On a forklift's carriage, one such part on each side takes the end of a lifting chain, which pulls up with 10.8 kN at rated load and 20.7 kN at relief pressure. Measured from the rear face of the carriage's top bar and from the truck's middle, the chain's M16 bolt stands 18 mm behind and 75 mm out, a side plate joined to the bar begins 188 mm out, and on one side a cable gland M16 x 1.5 is needed 18 mm behind and 136 mm out. The carriage slides past a cylinder guide of 63 mm radius, centred 72 mm behind the bar on the middle line, and past upright plates that reach to within 52 mm of the bar from 100 to 115 mm out; 300 a year.

Bar and side plate meet in a corner, so the lug is a flat plate welded to the bar, with its end against the side plate. It is laser-cut from 25 mm S355, jig-drilled and bevelled for its welds.

The chain pulls 18 mm from the bar's face, just enough for an M16 nut, whose corners reach 13.9 mm. That leaves 4.1 mm beside the nut, too little for a fillet weld on plates so thick, and under the lug the bar reaches down only 2 mm further. With square edges the lug couldn't be welded properly, so both its edges along the bar are bevelled by 6 mm. The welds fill the bevels, and are ground flush where the nuts sit. The root is 132 mm long, but the bolt stands only 19 mm from its inner end, so no more than the 36 mm that the pull reaches at 45 degrees is counted: 20.7 kN x 18 mm then gives 99 MPa in the plate at relief pressure, against a yield point of 345. The two welds, each 6 mm deep with 13 mm unwelded between them, take more: 116 MPa from the bending and 48 in shear, which they still bear. The thickness serves the bending as well as the bolt's seat and the welds.

Beside the chain the lug is only 36 mm deep. With its inner corner rounded to 8 mm, it passes the cylinder guide with nearly 7 mm to spare, and the upright plates with 10. From 100 mm out it widens to 70 mm at the side plate, where there is room.

Both copies get the 17.5 mm chain hole and the M16 x 1.5 thread. The right one is the left one turned over, so there is one part to make, and one thread stays empty.

The part in CadQuery (millimetres):

```python
"""Anchor lug, the left one. x runs forward, with the rear face of the top bar at x = 160; y runs outward from the truck's middle, z up from the lug's underside."""

import cadquery as cq

CLEAR = {3: 3.4, 4: 4.5, 5: 5.5, 6: 6.6, 8: 9, 10: 11, 12: 13.5, 16: 17.5, 20: 22}
TIE_T = 25
FREE_X = 88
CHAIN_R = 54
CABLE_PULLEY_Y = -136
FREE_CHAIN_Y = 75
CARRIAGE_X = 160
ROLLER_PLATE_Y = 188
LUG_BEVEL = 6  # for the welds along the bar, which are ground flush where the nuts sit

result = (
    cq.Workplane("XY")
    .polyline([(124, 56), (CARRIAGE_X, 56), (CARRIAGE_X, ROLLER_PLATE_Y), (90, ROLLER_PLATE_Y), (124, 100)])
    .close()
    .extrude(TIE_T)
    .edges("|Z").edges("<Y").edges("<X")
    .fillet(8)
    .faces(">Z").workplane(origin=(0, 0, 0))
    .pushPoints([(FREE_X + CHAIN_R, FREE_CHAIN_Y)])
    .hole(CLEAR[16])
    .faces(">Z").workplane(origin=(0, 0, 0))
    .pushPoints([(FREE_X + CHAIN_R, -CABLE_PULLEY_Y)])
    .hole(16)
    .faces(">X").edges("|Y")
    .chamfer(LUG_BEVEL)
)
```
